A soft robot wheel has six folding arms that let its rim dent but keep it from leaning sideways. Each arm has two links; yours is the one at the hub. We need 720 a year.

The hub's pin and the knee's pin stand 38 mm apart. Both are shoulder screws, 10 mm across. The hub's pin is fixed in the hub, and your link turns on it in a flanged plastic bush, 12 mm outside. The knee's pin is held by your link, with an M8 thread 8 mm long, and the second link turns on it. Between the hub's face and the second link there are 9.9 mm, of which the bushes' collars take 1 mm on each side.

In a skid turn a side force of 170 N may act on one arm alone, 65 mm from the hub's pin. Mud, water, constant small movement.

Side load decides this part. It bends the link across its thin direction, most at the bush's hole: 170 × 65 = 11 N m. The collars leave 7.9 mm, so the thickness is plate of 7.94. The width is then chosen: with 19 mm, 7 remain beside the 12 mm hole, and the stress is 11,050 / 73.6 = 150 MPa. 6061-T6 yields at about 275, so there is reserve even if one arm takes everything.

The outline is a bar with two round ends. One end is reamed to 12 for the bush; the other is tapped M8 right through, which gives the knee's pin its full thread.

At 720 a year the blanks are laser-cut from plate, many to a sheet. Only the two holes need a second operation. Tumbling takes off the burrs, and anodising protects the link from mud and water.

The part in CadQuery (millimetres):

```python
"""Inner link."""

import cadquery as cq

PLATE = 7.94
INNER_LINK_L = 38
LINK_W = 19
LINK_T = PLATE
PIVOT_THREAD = (8, 8)
LINK_BUSH_D = 12


def link(length, first, second):
    """A bar with two eyes."""
    return (
        cq.Workplane("XY")
        .center(length / 2, 0)
        .slot2D(length + LINK_W, LINK_W)
        .extrude(LINK_T)
        .cut(cq.Workplane("XY").circle(first / 2).extrude(LINK_T))
        .cut(cq.Workplane("XY").center(length, 0).circle(second / 2).extrude(LINK_T))
    )


def make_inner_link():
    """A bush at the hub, and the thread for the knee's pin."""
    return link(INNER_LINK_L, LINK_BUSH_D, PIVOT_THREAD[0])


result = make_inner_link()
```
